A T-handle in the back of a sweeping robot opens its wheel brakes. It lies flush, and this part closes the hollow round it and gives fingers room. Depths are from the rear cover's inner face, inward.

- The cover's opening is 130 x 16 mm, with a 42 mm circle in the middle. Behind it the cover is flat over 150 x 55 mm.
- The handle's bar is 115 mm long, 8 mm thick, and rests between 0 and 8 mm deep. It pulls out by 25 mm.
- Its threaded sleeve, M14 x 1 with a 20 mm flange 3 mm thick, is clamped by a nut in a steel bracket with a 14.4 mm hole, whose face is 26 mm deep.
- The cover must come off while handle and cables stay.
- Dirt must not get in round the handle.
- 400 a year.

The cup continues the opening's outline inward, so no edge catches a finger. It is moulded in ABS with 2 mm walls and 1.5 degrees of draft. The mould is small and opens straight, which makes it affordable at this volume.

It is 26 mm deep and so stands on the bracket. The sleeve's flange and nut clamp its floor there through a 14.4 mm hole. No other fixing is needed, and the pull goes from sleeve to nut to steel: the plastic is only squeezed.

Under the resting bar 16 mm stay free, but only 13 mm over the sleeve's flange, where the fingers reach in: that is room for fingertips, not for whole fingers. The 42 mm circle leaves 17 mm above and below the bar for two of them.

A 146 x 54 mm flange, 2 mm thick, lies behind the cover and closes the gap against dirt. It isn't fixed to the cover, which therefore lifts off over it. Corners at the floor and the flange's root are rounded by 1 mm.

The part in FreeCAD (millimetres):

```python
"""Pull cup. z = 0 is the rear cover's inner face and z points outward, so depths are negative; x runs across the robot, and y up."""

import FreeCAD as App
import Part
from FreeCAD import Vector
from math import radians, sqrt, tan

PULL = (130, 16)
PULL_D = 42


def tand(a):
    return tan(radians(a))


def pull_outline(grow, z):
    w, h = PULL[0] / 2 + grow, PULL[1] / 2 + grow
    r, R = 5.5 + grow, PULL_D / 2 + grow
    cx, cy = w - r, h - r
    m = r * sqrt(0.5)
    x = sqrt(R ** 2 - h ** 2)  # where the circle meets the long sides

    def line(a, b):
        return Part.LineSegment(Vector(*a, z), Vector(*b, z)).toShape()

    def arc(a, b, c):
        return Part.Arc(Vector(*a, z), Vector(*b, z), Vector(*c, z)).toShape()

    return Part.Wire([
        line((w, -cy), (w, cy)),
        arc((w, cy), (cx + m, cy + m), (cx, h)),
        line((cx, h), (x, h)),
        arc((x, h), (0, R), (-x, h)),
        line((-x, h), (-cx, h)),
        arc((-cx, h), (-cx - m, cy + m), (-w, cy)),
        line((-w, cy), (-w, -cy)),
        arc((-w, -cy), (-cx - m, -cy - m), (-cx, -h)),
        line((-cx, -h), (-x, -h)),
        arc((-x, -h), (0, -R), (x, -h)),
        line((x, -h), (cx, -h)),
        arc((cx, -h), (cx + m, -cy - m), (w, -cy)),
    ])


def edges_at(shape, z):
    return [e for e in shape.Edges if all(abs(v.Z - z) < 1e-3 for v in e.Vertexes)]


CUP_DEPTH = 26
RELEASE_D = 14


def cup_form():
    w, h = PULL[0] + 16, PULL_D + 12
    flange = Part.makeBox(w, h, 2, Vector(-w / 2, -h / 2, -2))
    flange = flange.makeFillet(8, [e for e in flange.Edges if abs(e.CenterOfMass.z + 1) < 1e-3])
    body = Part.makeLoft([pull_outline(2 + z * tand(1.5), z) for z in (-2, -CUP_DEPTH)], True, True)
    form = flange.fuse(body)
    # the root of the cup, inside the flange's rim
    root = [e for e in edges_at(form, -2)
            if abs(e.CenterOfMass.x) < w / 2 - 5 and abs(e.CenterOfMass.y) < h / 2 - 2]
    return form.makeFillet(1, root)


room = Part.makeLoft([pull_outline(z * tand(1.5), z) for z in (0, 2 - CUP_DEPTH)], True, True)
room = room.makeFillet(1, edges_at(room, 2 - CUP_DEPTH))
release = Part.makeCylinder((RELEASE_D + 0.4) / 2, CUP_DEPTH, Vector(0, 0, -CUP_DEPTH))

result = cup_form().cut(room).cut(release)
Part.show(result)
```
